The top nozzle of a diffusion pump gets the cleanest vapour, through a central pipe of 189 mm outside diameter; this tube continues that pipe and forms the inner wall of the nozzle. Its lower end stands in a 194 mm hole in the stage beneath, and heights are from there. The pipe reaches up inside it to 82 mm and must slide in from below. Three M4 screws at 55 mm, equally spaced, keep the pipe in place by their tips, in 10 mm holes. At 177 mm the tube carries three spacers, each reaching 20 mm inward, and a cross bar 174 mm long and 36 mm wide, tightened by hand. The nozzle's skirt is 200 mm inside and needs a 3 mm throat. Vapour is at about 240 °C, in vacuum. Plan for 60 a year.

Both the hole beneath and the throat call for 194 mm outside. With 2 mm sheet the bore is 190 mm, so the pipe slides in with 0.5 mm to spare all round. That thin gap, 82 mm long, also keeps most of the dirtier vapour outside from mixing in.

The top edge turns inward to a 150 mm opening. This gives the spacers their seat and the cross bar about 12 mm of bearing at each end. It doesn't starve the nozzle: with the bar across it, some 12,300 mm² stays open, against 1,860 mm² in the throat.

Three 6 mm holes take the pilots of M4 weld nuts, since 2 mm sheet is too thin to hold a thread well.

The shape is a cup with a hole in its bottom, so I spin it from DC01 in two steps, drill it and nickel plate it once the welding is done.

CAD program (CadQuery, mm):

```python
"""Top tube. Z = 0 is the underside of the turned-in top edge; the lower end, from which the brief gives heights, is at Z = -175."""

import cadquery as cq

JET_T, JET_CORNER, RIM_W = 2, 6, 20
NOZZLE_RISE = 10
TIERS = ((372, 640, 376), (330, 790, 387), (283, 970, 362), (223, 1190, 316), (95, 1480, 256), (70, 1530, 118))
TOP_R, TOP_Z, _ = TIERS[4]
THIRDS = (30, 150, 270)
FRAC_SCREW_Z = 1360
CONE_APEX = TIERS[3][1] + JET_T + NOZZLE_RISE + TIERS[3][0] - RIM_W / 2  # where the top stage's cone would meet the axis
CONE_R = TOP_R + 15  # the flat that the top tube is welded into
CONE_Z = CONE_APEX - CONE_R
WELD_NUT_HOLE = 6

tube = (
    cq.Workplane("XZ")
    .moveTo(TOP_R - RIM_W, 0)
    .lineTo(TOP_R - JET_CORNER, 0)
    .tangentArcPoint((TOP_R, -JET_CORNER), relative=False)
    .lineTo(TOP_R, CONE_Z - TOP_Z)
    .lineTo(TOP_R + JET_T, CONE_Z - TOP_Z)
    .lineTo(TOP_R + JET_T, -JET_CORNER)
    .tangentArcPoint((TOP_R - JET_CORNER, JET_T), relative=False)
    .lineTo(TOP_R - RIM_W, JET_T)
    .close()
    .revolve(360, (0, 0), (0, 1))
)

frac_screw = (
    cq.Workplane("YZ", origin=(TOP_R + JET_T, 0, FRAC_SCREW_Z - TOP_Z))
    .circle(WELD_NUT_HOLE / 2)
    .extrude(-3 * JET_T)
)
for az in THIRDS:
    tube = tube.cut(frac_screw.rotate((0, 0, 0), (0, 0, 1), az))

result = tube
```
